A lab chiller on castors needs its left-hand cover, which comes off when the pump is serviced. x runs inward from the cabinet's left face, y back from its front, z up from the floor, in mm.

- Front panel: a lip faces back at y = 42, from x = 0 to 16, with 5 mm holes at x = 9, z = 130 and 630.
- Top cover: its lower edge is at z = 704 and it reaches back to y = 540. The cabinet's underside is at z = 60.
- Back panel: outer face at y = 520, edge at x = 16.6. A steel angle inside this cover (y 503 to 521, z 64 to 676) is screwed to it.
- The fan blows backward from y = 160, under a shelf with its top at z = 532 and its edge at x = 18.4. Up to half of its 0.37 m³/s leaves here, at 4 m/s or less.
- A 12 mm test finger must not get in.
- No screws on the outside face.
- It carries only itself, over 5 mm sills.
- 300 a year.

The air decides the hole pattern. Of the 442 square vents of 11.5 mm, 325 lie below the shelf and give 325 × 132 mm² = 0.043 m². The 117 above it (0.015 m²) get the fan's air only through the gap beside the shelf, 17 × 460 mm = 0.008 m²; one behind the other, gap and vents count as 0.007 m². So 0.185 m³/s leaves through 0.050 m², at about 3.7 m/s. A 12 mm finger doesn't fit the vents. They start at y = 278, well behind the fan, and stop at y = 485, 18 mm short of the angle.

I make it from 1.2 mm DC01 on the turret punch, one hit a vent. A laser would have to follow 442 × 46 mm = 20 m of edge. Then it is folded, and powder coated after welding.

All four edges fold inward by 16 mm. The top and bottom flanges run past the back panel's edge, and at 16 mm they clear it by 0.6 mm. The front flange has two 4.1 mm holes for 4 mm weld pins, which slide into the lip's 5 mm holes. With the angle holding the rear, the outside face needs no screws. The seams to the front panel and the top cover are 1 mm.

The part in CadQuery (millimetres):

```python
"""Left side. Here x runs back from the cabinet's front, y up from the floor and z inward from the cabinet's left face."""

import cadquery as cq

WIDTH, DEPTH, BOTTOM, TOP = 540, 540, 60, 724
HALF = WIDTH / 2
SHEET = 1.2
CORNER_GAP, SEAM = 0.2, 1
FRONT_DEPTH, SIDE_DEPTH, LID_DEPTH = 42, 16, 20
COVER_FRONT = FRONT_DEPTH + SEAM
SIDE_TOP = TOP - LID_DEPTH - SEAM
VENT, VENT_PITCH, VENT_COUNT, VENT_FIRST = 11.5, 16.3, (13, 34), (284, 134)
PIN_D = 4
PIN_X = 261
PIN_Z = (130, 630)


def grid(first, pitch, count):
    return [(first[0] + i * pitch, first[1] + j * pitch) for i in range(count[0]) for j in range(count[1])]


SIDE_VENTS = grid(VENT_FIRST, VENT_PITCH, VENT_COUNT)


def block(x0, x1, y0, y1, z0, z1):
    """A box between the given coordinates."""
    return cq.Workplane("XY", origin=(x0, y0, z0)).box(x1 - x0, y1 - y0, z1 - z0, centered=False)


def channel(plane, offset, length, low, high, t, height):
    """A flat with a flange bent up at each end of its section, from low to high outside."""
    return (
        cq.Workplane(plane)
        .workplane(offset=offset)
        .moveTo(low, height)
        .lineTo(low, 2 * t)
        .tangentArcPoint((low + 2 * t, 0), relative=False)
        .lineTo(high - 2 * t, 0)
        .tangentArcPoint((high, 2 * t), relative=False)
        .lineTo(high, height)
        .lineTo(high - t, height)
        .lineTo(high - t, 2 * t)
        .tangentArcPoint((high - 2 * t, t), relative=False)
        .lineTo(low + 2 * t, t)
        .tangentArcPoint((low + t, 2 * t), relative=False)
        .close()
        .extrude(length)
    )


def tray(x0, x1, y0, y1, t, height):
    """A flat with four flanges, to outside sizes; left and right cover the edges of near and far."""
    a, b, c, d = x0 + 2 * t, x1 - 2 * t, y0 + 2 * t, y1 - 2 * t
    body = channel("XZ", -d, d - c, x0, x1, t, height).union(channel("YZ", a, b - a, y0, y1, t, height))
    # the legs run on to close the corners
    for x in (x0, x1 - t):
        body = body.union(block(x, x + t, y0, y1, 2 * t, height))
    end_lap = t - CORNER_GAP
    for y in (y0, y1 - t):
        body = body.union(block(a - end_lap, b + end_lap, y, y + t, 2 * t, height))
    return body


def make_left_side():
    pin_holes = (
        cq.Workplane("YZ", origin=(COVER_FRONT, 0, 0))
        .pushPoints([(z, HALF - PIN_X) for z in PIN_Z])
        .circle((PIN_D + 0.1) / 2)
        .extrude(SHEET)
    )
    vents = cq.Workplane("XY", origin=(0, 0, -1)).pushPoints(SIDE_VENTS).rect(VENT, VENT).extrude(SHEET + 2)
    return tray(COVER_FRONT, DEPTH, BOTTOM, SIDE_TOP, SHEET, SIDE_DEPTH).cut(pin_holes).cut(vents)


result = make_left_side()
```
